Behind the batteries of an indoor robot base, a panel must carry three devices: a stop button for a 22 mm hole with a 40 mm knob, pushed from above; a breaker with a 23 × 13 mm nose and two M3 screws 42 mm apart, also worked from above; and a contactor on two M4 fixings 54 mm apart, facing outward. It is welded to the outer face of the battery tray's lip, which is 278 mm long and ends 32 mm above the deck. From that face, the battery's side is 1.5 mm inward and rises to 185 mm above the deck. The devices reach up to 70 mm below their mounting face with their leads. Allow for a hard push of 100 N on the button. Five are needed a year.

Two devices are worked from above and one faces outward, so one bend gives both faces: an upright and a shelf. The panel is 2 mm stainless 304, laser-cut and bent, which can be welded to the tray.

It is 190 mm wide. The shelf lies 106 mm above the deck, which leaves room for the devices and their leads, and reaches 84 mm out. The stop button sits 62 mm out, so 43.5 mm stays free for fingers between knob and battery.

A push of 100 N there bends the upright with 6.2 N m. At the two contactor holes that gives about 51 MPa, and the button gives way by about 1.5 mm.

No tool fits into the 1.5 mm behind the upright. The contactor's 4 mm holes therefore take pressed-in studs with flush heads, and its nuts go on from outside. The upright overlaps the tray's lip by 20 mm for the weld.

CAD program (FreeCAD, mm):

```python
"""Switch panel.

z = 0 is the top of the shelf, 106 above the deck; y = 0 is the outer face of the tray's lip.
The heights in PANEL_Z and CONTACTOR_AT are above the floor, where the deck's top is at 214.
"""

import math

import FreeCAD as App
import Part
from FreeCAD import Vector

SIDES = (-1, 1)  # left, right
CLEAR = {3: 3.4, 4: 4.5, 5: 5.5, 6: 6.6, 8: 8.4}
CLINCH_HOLE = 4
PANEL_T = 2
PANEL_W = 190
PANEL_Z = (226, 320)
PANEL_SHELF = 84
STOP_AT, STOP_HOLE = (-60, 62), 22.5
BREAKER_AT = (0, 38)
BREAKER_SLOT = (24, 14)
BREAKER_PITCH = 42
CONTACTOR_AT, CONTACTOR_PITCH = (60, 280), 54


def angle(depth, height, t, r, width):
    """A bent L, leg down, with its outer faces on y = 0 and z = 0, centred on x = 0."""
    x = -width / 2
    c = r + t  # the bend's centre is this far in from both outer faces

    def bend(radius):
        k = radius * math.sqrt(0.5)
        return Part.Arc(Vector(x, c - radius, -c), Vector(x, c - k, k - c), Vector(x, c, radius - c)).toShape()

    def line(a, b):
        return Part.makeLine(Vector(x, *a), Vector(x, *b))

    wire = Part.Wire([
        line((0, -height), (0, -c)),
        bend(r + t),
        line((c, 0), (depth, 0)),
        line((depth, 0), (depth, -t)),
        line((depth, -t), (c, -t)),
        bend(r),
        line((t, -c), (t, -height)),
        line((t, -height), (0, -height)),
    ])
    return Part.Face(wire).extrude(Vector(width, 0, 0))


def sink(d, depth, at, direction):
    """The cutter for a flat-bottomed hole."""
    return Part.makeCylinder(d / 2, depth, at, direction)


CONTACTOR_HOLES = [(CONTACTOR_AT[0] + s * CONTACTOR_PITCH / 2, CONTACTOR_AT[1] - PANEL_Z[1]) for s in SIDES]
BREAKER_HOLES = [(BREAKER_AT[0] + s * BREAKER_PITCH / 2, BREAKER_AT[1]) for s in SIDES]

DOWN, BACK = Vector(0, 0, -1), Vector(0, 1, 0)

panel = angle(PANEL_SHELF, PANEL_Z[1] - PANEL_Z[0], PANEL_T, PANEL_T, PANEL_W)
cutters = [sink(STOP_HOLE, PANEL_T, Vector(*STOP_AT, 0), DOWN)]
cutters.append(Part.makeBox(
    *BREAKER_SLOT, 2 * PANEL_T,
    Vector(BREAKER_AT[0] - BREAKER_SLOT[0] / 2, BREAKER_AT[1] - BREAKER_SLOT[1] / 2, -PANEL_T),
))
cutters += [sink(CLEAR[3], PANEL_T, Vector(x, y, 0), DOWN) for x, y in BREAKER_HOLES]
cutters += [sink(CLINCH_HOLE, PANEL_T, Vector(x, 0, z), BACK) for x, z in CONTACTOR_HOLES]

result = panel.cut(cutters).removeSplitter()
Part.show(result)
```
